This is the front half of a robot's forearm, carrying a bending wrist. The datum is the wrist centre, x forward, y along the bend axis. At x = -735 it bolts to a sleeve with a 112 mm bore and eight M10 threads on a 138 circle. At y = -46 it carries a reducer with a 68 pilot, a 159 flange and sixteen M6 screws on a 145 circle; at y = +40 a 44 mm bearing cartridge with four M5 on a 57 circle.

A 28 mm steel drive tube runs along x in 47 x 12 ball bearings that start at -741 and -64, with a 63 mm bevel gear at its front, in grease. A 28 x 40 x 7 shaft seal behind the front bearing and a 68 mm steel disc, pressed into the front of the head at x = +37, keep the grease in. The wrist's cheeks swing ±125° round it, their inner faces at y = -49 and +44. The peak load is 2.9 kN across the arm at x = +175. It works from 0 to 40 °C, and the user's hoses need places to fasten on top. We build 500 a year, and weight matters.

Weight and a long closed hollow lead to a cored sand casting in A356-T6, milled at both ends. The root is 164 mm across and 100 long, and its screws pass through all of it, so they stretch enough to keep their tension. Pockets in the cone ahead of it take the heads.

The neck is 102 mm round with an 11 mm wall. At its root end the peak load gives 2.9 kN × 0.675 m, about 30 MPa. Toward the wrist it draws in to 83 mm wide at x = -115, which lets it pass between the cheeks.

The head is bored 68 from the front, so the 63 mm gear goes in that way. Over 40 K the aluminium grows 0.3 mm more than the steel tube. The rear bearing therefore slides in its seat, which is 3.2 mm deeper than the bearing to hold spring washers. A fin and bosses on top can be drilled for the hoses.

The part in CadQuery (millimetres):

```python
"""Forearm."""

import math
import cadquery as cq

FORE = 1225
X, Y, Z = (1, 0, 0), (0, 1, 0), (0, 0, 1)
BACK_X, BACK_Y, BACK_Z = (-1, 0, 0), (0, -1, 0), (0, 0, -1)


def facing(way, origin):
    """The plane through origin that looks along way."""
    return cq.Plane(origin, Z if way[0] else X, way)


def polar(radius, angle):
    return radius * math.cos(math.radians(angle)), radius * math.sin(math.radians(angle))


def ring(radius, count, start=0.0):
    return [polar(radius, start + 360 * k / count) for k in range(count)]


PRESS = 0.02
PILOT_PLAY = 0.04
LEAD_IN = 0.8
MITRE_BACK = 50  # from the apex to the end of the bore
YOKE_BEARING_BORE = 70
TUBE_BEARING_D, TUBE_BEARING_WIDTH = 47, 12
BEND_SHIM_WIDTH = 1  # DIN 988, behind the outer ring of the drive tube's front bearing
TUBE_SEAL_D, TUBE_SEAL_WIDTH = 40, 7
TUBE_WAVE_T, TUBE_WAVE_HEIGHT = 0.6, 2.2  # a wave washer at its working height; it sits WAVE_SQUEEZE lower
TUBE_WAVES = 3
WAVE_SQUEEZE = 0.2
WAVE_GAP = TUBE_WAVE_HEIGHT + (TUBE_WAVES - 1) * TUBE_WAVE_T - WAVE_SQUEEZE  # the gap in which the nested wave washers sit


def housing(outside):
    """The bore into which an outer ring is pressed."""
    return outside - PRESS


def sliding(outside):
    """The bore into which an outer ring slides, where it is fitted on its shaft and out of sight."""
    return outside + PRESS


B_FLANGE_D, B_SPOTS = 159, ring(72.5, 16, 11.25)
DRAFT = 1.5
ROLL_SEAT = 195
SLEEVE = 295
SLEEVE_SPIGOT = 112
ROOT_X = ROLL_SEAT + SLEEVE - FORE
ROOT_R, ROOT_LENGTH, ROOT_BORE, ROOT_SPIGOT, ROOT_CIRCLE, CONE_LENGTH, NECK_R, NECK_WALL = 82, 100, 53, 6, 69, 135, 51, 11
ROOT_SPOTS = ring(ROOT_CIRCLE, 8, 22.5)
NECK = (-250, 51, 51, 51), (-205, 51, 51, 51), (-160, 49, 46, 50), (-115, 43, 40, 47), (-70, 38, 38, 41), (-25, 35, 38, 37)  # x, near side, far side, half height
WRIST_R, WRIST_FRONT, WRIST_FAR, BEND_SEAT, BEND_FLANGE, WRIST_BORE, CARTRIDGE_D = 50, 37, 40, -46, 10, 68, 44
FIN_X, BOSS_X = -442, -233
TUBE_BEARING_X, MITRE_WAY = -MITRE_BACK - 2, (52, 17)  # the bore round the mitre's hub
FRONT_SHOULDER_X = TUBE_BEARING_X - TUBE_BEARING_WIDTH - BEND_SHIM_WIDTH
CASE_FACE = facing(BACK_Y, (0, BEND_SEAT, 0))
CARTRIDGE_FACE = facing(Y, (0, WRIST_FAR, 0))
CARTRIDGE_SPOTS = ring(28.5, 4, 45)
ROOT_BEARING_X, ROOT_BEARING_SEAT = ROOT_X - ROOT_SPIGOT, TUBE_BEARING_WIDTH + WAVE_GAP


def holes(face, spots, d, depth):
    """Cylinders that go into face at the spots."""
    return cq.Workplane(face).pushPoints(spots).circle(d / 2).extrude(-depth)


def boss(face, d, height):
    """A cylinder that stands on face, or goes into it if height is negative."""
    return cq.Workplane(face).circle(d / 2).extrude(height)


def seat(face, d, depth):
    """A bore into face, with its lead-in."""
    lead_in = cq.Solid.makeCone(d / 2 + LEAD_IN, d / 2 - 1, 1 + LEAD_IN, face.origin, face.zDir * -1)
    return boss(face, d, -depth).union(lead_in)


def turned(profile):
    """A round part along the forearm from its root, from points (radius, distance)."""
    return (
        cq.Workplane("XZ", origin=(ROOT_X, 0, 0))
        .polyline([(along, radius) for radius, along in profile])
        .close()
        .revolve(360, (0, 0, 0), (1, 0, 0))
    )


def oval(x, y0, y1, z0, z1, fullness):
    """A section across X between those limits: fullness 2 is an ellipse, 5 nearly square."""
    def bulge(v):
        return math.copysign(abs(v) ** (2 / fullness), v)

    points = [
        cq.Vector(x, (y0 + y1 + (y1 - y0) * bulge(c)) / 2, (z0 + z1 + (z1 - z0) * bulge(s)) / 2)
        for c, s in ring(1, 16, 11.25)
    ]
    return cq.Wire.assembleEdges([cq.Edge.makeSpline(points, periodic=True, parameters=list(range(17)))])


def neck(wall=0):
    """The forearm from its cone to the wrist: round at first, then drawn in to pass between the yoke's cheeks."""
    start = ROOT_X + ROOT_LENGTH + CONE_LENGTH - 5
    rows = [(start + (NECK[0][0] - start) * k / 5, NECK_R, NECK_R, NECK_R) for k in range(5)] + list(NECK[:-2] if wall else NECK)
    sections = [
        oval(x, wall - near, far - wall, wall - high, high - wall, 2 + max(0, x - NECK[1][0]) / 130)
        for x, near, far, high in rows
    ]
    return cq.Workplane(obj=cq.Solid.makeLoft(sections))


def bend_flange():
    """The seat of the B reducer; its back slopes away from the parting for draft."""
    r, back = B_FLANGE_D / 2, BEND_SEAT + BEND_FLANGE
    sides = (
        cq.Workplane("YZ")
        .polyline([(BEND_SEAT - 10, -r), (back, -r), (back + r * math.tan(math.radians(DRAFT)), 0), (back, r), (BEND_SEAT - 10, r)])
        .close()
        .extrude(r + 1, both=True)
    )
    return boss(CASE_FACE, 2 * r, -2 * BEND_FLANGE).intersect(sides)


def forearm_fin():
    outline = [
        (FIN_X - 52, NECK_R - 4),
        (FIN_X + 46, NECK_R - 4),
        (FIN_X + 6, NECK_R + 21),
        (FIN_X - 14, NECK_R + 21),
        (FIN_X - 52, NECK_R - 4),
    ]
    side = cq.Sketch().polygon(outline).vertices(">Y").fillet(12)
    return (
        cq.Workplane("XY", origin=(FIN_X, 0, NECK_R - 5))
        .rect(120, 29)
        .extrude(30, taper=2)
        .intersect(cq.Workplane("XZ").placeSketch(side).extrude(20, both=True))
    )


def forearm_skin():
    bolt_slots = (
        cq.Workplane("YZ", origin=(ROOT_X + ROOT_LENGTH, 0, 0))
        .polarArray(ROOT_CIRCLE + 10, 180 / len(ROOT_SPOTS), 360, len(ROOT_SPOTS))
        .slot2D(40, 20)
        .extrude(CONE_LENGTH)
    )
    front = facing(X, (WRIST_FRONT, 0, 0))
    pad = (
        cq.Workplane("XY", origin=(ROOT_X + 78, 0, ROOT_R - 6))
        .placeSketch(cq.Sketch().rect(35, 21).vertices().fillet(3))
        .extrude(13, taper=3)
    )
    return (
        forearm_root()
        .union(neck())
        .cut(bolt_slots)
        # head
        .union(boss(facing(Y, (0, WRIST_FAR - 3, 0)), 2 * WRIST_R, BEND_SEAT - WRIST_FAR + 6))
        .union(boss(CARTRIDGE_FACE, YOKE_BEARING_BORE + 4, -8))
        .union(boss(front, WRIST_BORE + 10, -20))
        .cut(boss(front, 3 * WRIST_R, WRIST_R))
        .union(bend_flange())
        # lugs for the user's lines
        .union(forearm_fin())
        .union(cq.Solid.makeCone(16, 13, 24, cq.Vector(BOSS_X, 0, NECK_R - 5)))
        .union(cq.Solid.makeCone(13, 10, 22, cq.Vector(ROOT_X + 32, 0, ROOT_R - 6)))
        .union(pad)
    )


def forearm_room():
    return (
        neck(NECK_WALL)
        .union(forearm_bores())
        .union(boss(facing(BACK_Y, (0, BEND_SEAT - 10, 0)), WRIST_BORE, -10 + BEND_SEAT))
        .union(boss(facing(Y, (0, WRIST_FAR + 10, 0)), CARTRIDGE_D, -10 - WRIST_FAR))
    )


def forearm_root():
    spigot, cone = (SLEEVE_SPIGOT - PILOT_PLAY) / 2, ROOT_LENGTH + CONE_LENGTH
    return turned([
        (0, -ROOT_SPIGOT), (spigot, -ROOT_SPIGOT), (spigot, 0), (ROOT_R - 3, 0), (ROOT_R - 3, 13), (ROOT_R, 17), (ROOT_R, ROOT_LENGTH - 3), (ROOT_R - 3, ROOT_LENGTH + 1),
        (NECK_R + 2, cone - 12), (NECK_R + 0.5, cone), (NECK_R - 3, cone + 8), (0, cone + 8),
    ])


def forearm_bores():
    """Along the forearm from its root: the root bearing's seat, the cone's room, the seats of the wrist's seal and front bearing with a cast lead-in, and the gear room."""
    bearing, seal, shoulder = sliding(TUBE_BEARING_D) / 2, housing(TUBE_SEAL_D) / 2, ROOT_BEARING_SEAT - ROOT_SPIGOT
    width, cone, front = TUBE_BEARING_X - FRONT_SHOULDER_X, ROOT_LENGTH + CONE_LENGTH, TUBE_BEARING_X - ROOT_X
    gears, hub, floor, step = WRIST_BORE / 2, MITRE_WAY[0] / 2, front - width - TUBE_SEAL_WIDTH - 1, front + MITRE_WAY[1]
    return turned([
        (0, -20), (bearing, -20), (bearing, shoulder), (19, shoulder), (19, 16), (ROOT_BORE - 8, 18), (ROOT_BORE, 26), (ROOT_BORE, ROOT_LENGTH),
        (NECK_R - NECK_WALL + 0.5, cone - 25), (NECK_R - NECK_WALL + 0.5, cone), (20, cone + 10), (20, front - 85), (30, front - 72), (27, front - 38), (16, front - 27), (16, floor),
        (seal, floor), (seal, front - width), (bearing, front - width), (bearing, front), (hub, front + hub - bearing), (hub, step), (gears, step), (gears, 60 - ROOT_X), (0, 60 - ROOT_X),
    ])


def make_forearm():
    forearm = (
        forearm_skin()
        .cut(forearm_room())
        .cut(seat(facing(BACK_X, (ROOT_BEARING_X, 0, 0)), sliding(TUBE_BEARING_D), 2))
        .cut(boss(facing(X, (FRONT_SHOULDER_X, 0, 0)), TUBE_SEAL_D + 0.5, -LEAD_IN))  # a bored step leads the seal in
        .cut(seat(CASE_FACE, WRIST_BORE, 2))
        .cut(seat(CARTRIDGE_FACE, CARTRIDGE_D, 2))
        .cut(holes(facing(X, (ROOT_X + ROOT_LENGTH, 0, 0)), ROOT_SPOTS, 11, ROOT_LENGTH))
        .cut(holes(CASE_FACE, B_SPOTS, 6, 16))
        .cut(holes(CARTRIDGE_FACE, CARTRIDGE_SPOTS, 5, 12))
        # one of the two dimples that face each other across a joint at its zero
        .cut(boss(facing(BACK_Y, (NECK[3][0], -NECK[3][1], 0)), 4, -2))
    )
    # grease ports for DIN 906 M10 x 1 taper plugs
    for way, z in ((Z, WRIST_R + 1), (BACK_Z, -WRIST_R - 1)):
        port = facing(way, (0, 0, z))
        forearm = forearm.cut(boss(port, 10, -11)).cut(boss(port, 9, -20))
    return forearm


result = make_forearm()
```
